A robot's elbow box is open at the rear so that a motor, a belt and cable connectors can be reached. Please design the lid.

Measured from the middle of the opening, the box's rear face is 125 mm wide and 138 high at its sides, with 10 mm bevels at the corners. Its top and bottom edges slope outward by 1.3 mm toward the middle. Four M4 threads stand at ±45 mm across and ±62 mm up. A rubber seal, 1 mm thick and squeezed to 0.85, follows the rim. The box holds 220 V motor leads, so the lid must be earthed: one of its four screws has a toothed washer, 8 mm across, under its head.

The lid carries no equipment and no cables. It meets dust and coolant splash, and technicians take it off for service. It moves with the arm, so weight counts. Yearly need: 400.

With nothing to carry, the lid only has to press evenly on its seal and keep splash out. A flat sheet does that and needs no mould, so I laser-cut it from 3 mm 5052-H32 aluminium, deburr it and paint it.

The outline repeats the box's bevelled face, drawn in 0.3 mm all round so that no edge overhangs when the screws take up their play. The corners are rounded to about 5 mm. Four 4.5 mm holes match the M4 threads. The seal and the paint would insulate the lid from the box, so the screw with the toothed washer must go back in after each service: its teeth bite through the paint and earth the lid.

The longest span between screws is 124 mm. I choose 3 mm to keep the sheet stiff over that length. Whether the seal stays tight midway is for a splash test to show. The lid is the same turned end for end, so it can't be fitted upside down.

CAD program (build123d, mm):

```python
"""Elbow lid."""

import math
from build123d import *

DRAFT = 1.2
SLOPE = math.tan(math.radians(DRAFT))
CLEARANCE = {3: 3.4, 4: 4.5, 5: 5.5, 6: 6.6, 8: 9, 10: 11, 12: 14}
LID = 3
ELBOW_REAR, ELBOW_FRONT, ELBOW_HALF, ELBOW_HIGH, ELBOW_BEVEL = -71, 140, 62.5, (69, 62), 10
ELBOW_LID_SCREWS = (90, 124)
UP = (0, 0, 1)


def grid(at, w, h):
    return [at * Pos(i * w / 2, j * h / 2, 0) for i, j in ((1, 1), (-1, 1), (-1, -1), (1, -1))]


HERE = Location()


def outline(corners, r=0):
    with BuildSketch() as shape:
        Polygon(*[p[:2] for p in corners], align=None)
        for p in corners:
            if r or len(p) > 2:
                fillet(shape.vertices().sort_by_distance((p[0], p[1], 0))[0], p[2] if len(p) > 2 else r)
    return shape.sketch


def elbow_section(x, inset=0):
    """The bevelled square of the elbow box, which grows toward the rear."""
    rear, front = ELBOW_HIGH
    h, w, b = rear + (front - rear) * (x - ELBOW_REAR) / (ELBOW_FRONT - ELBOW_REAR) - inset, ELBOW_HALF - inset, ELBOW_BEVEL - 0.4 * inset
    half = [(w - b, -h, 5), (w, b - h, 5), (w, h - b, 5), (w - b, h, 5), (0, h + w * SLOPE)]
    return outline([*half, *[(-p[0], -p[1], *p[2:]) for p in half]])


def pierced(shape, spots, d, less=None):
    with BuildSketch() as flat:
        add(shape)
        if less:
            add(less, mode=Mode.SUBTRACT)
        with Locations(*spots):
            Circle(d / 2, mode=Mode.SUBTRACT)
    return flat.sketch


def spots(places):
    return [(p.position.X, p.position.Y) for p in places]


ELBOW_LID_SPOTS = spots(grid(HERE, *ELBOW_LID_SCREWS))
flat = pierced(elbow_section(ELBOW_REAR, 0.3), ELBOW_LID_SPOTS, CLEARANCE[4])
thickness = LID

with BuildPart() as part:
    extrude(flat, amount=thickness, dir=UP)

result = part.part
```
